This is the beam of a belt-driven linear axis: it carries the guide rods and houses the belt.

- Datum: the middle of its mounting face; x along travel, y across, z away from the face. In use y is vertical.
- Two steel rods, 10 mm, lie at y = ±21, z = 50. Rollers grip them from outside, reaching in to y = ±23.5.
- A 20 mm belt runs at z = 47 and returns at z = 23. Its clamps are 26 mm wide and reach down to z = 37.
- The beam rests on two uprights 96 mm wide, centred at x = ±360, with M5 screws at y = ±10.
- End housings, 55 mm long, fit between walls 1077 mm apart. Each takes M5 screws at y = ±20, z = 5.5.
- A home switch is held on one side by M5 screws at z = 16. The machine's two Y beams share the profile, and their feet are screwed to both sides at that height.
- The carriage weighs 11 kg loaded; sag below 0.3 mm.
- 60 a year.

The section is the same over its whole length, so it is extruded in 6063-T6 and sawn to 900 mm. That passes the uprights' outer edges by 42 mm at each end.

The profile is 50 mm wide and 57 mm high. A 27 mm channel takes the clamps with 0.5 mm a side, and a closed core of 32 x 24 mm brings the belt back. Slots for M5 nuts run along the mounting face and both sides, and two ports are tapped at the ends for the housings.

An extruded groove is not true enough for a guide rod. The seats are therefore milled to 10.04 mm, and retaining compound fills the play. They wrap less than half of each rod, so it is laid in from the side.

Counting only two 2.5 mm webs 17 mm off the middle, I is 82,000 mm⁴, and 110 N at mid-span bends it 0.15 mm.

The model, in OpenSCAD:

```openscad
// X body.

$fn = 96;

BODY_W = 50;
BODY_H = 57;
CHANNEL_W = 27;
CHANNEL_Z = 36;
ROD_D = 10;
ROD_Y = 21;
ROD_Z = 50;
ROD_LIP_Y = 20;
PORT_Y = 20;  // screw ports
PORT_Z = 5.5;
SIDE_SLOT_Z = 16;
BASE_SLOT_Y = 10;
SLOT6_LIP = 1.8;
ROD_SEAT = ROD_D + 0.04;
X_LENGTH = 900;
CORE_M5 = 4.2;
BOTH = [-1, 1];
eps = 0.01;

// A whole outline from its right half.
function mirrored(half) = concat(
    half,
    [for (i = [len(half) - 1 : -1 : 0]) [-half[i][0], half[i][1]]]
);

module slot() {
    polygon(mirrored([
        [3.5, -6.5], [5.5, -4.5], [5.5, -SLOT6_LIP], [3.1, -SLOT6_LIP], [3.1, 1]
    ]));
}

module rounded_rectangle(w, h, r) {
    offset(r = r) square([w - 2 * r, h - 2 * r], center = true);
}

module module_section(seat = ROD_SEAT) {
    side = BODY_W / 2;
    difference() {
        polygon(mirrored([
            [side, 0], [side, 30], [ROD_LIP_Y, 33], [ROD_LIP_Y, 38],
            [23.5, 41], [23.5, 44], [ROD_LIP_Y, 44], [ROD_LIP_Y, BODY_H],
            [CHANNEL_W / 2, BODY_H], [CHANNEL_W / 2, CHANNEL_Z]
        ]));
        translate([0, 21.5]) rounded_rectangle(32, 24, 3);  // the belt's way back
        for (s = BOTH) {
            translate([s * side, SIDE_SLOT_Z]) rotate(-s * 90) slot();
            translate([s * BASE_SLOT_Y, 0]) rotate(180) slot();
            translate([s * ROD_Y, ROD_Z]) circle(d = seat);
            translate([s * PORT_Y, PORT_Z]) circle(d = CORE_M5);
        }
    }
}

difference() {
    rotate([90, 0, 90])
        linear_extrude(height = X_LENGTH, center = true)
            module_section();
    for (s = BOTH, y = [-PORT_Y, PORT_Y])
        translate([s * X_LENGTH / 2, y, PORT_Z])
            rotate([0, -s * 90, 0])
                translate([0, 0, -eps])
                    cylinder(d = 5, h = 13 + eps);
}
```
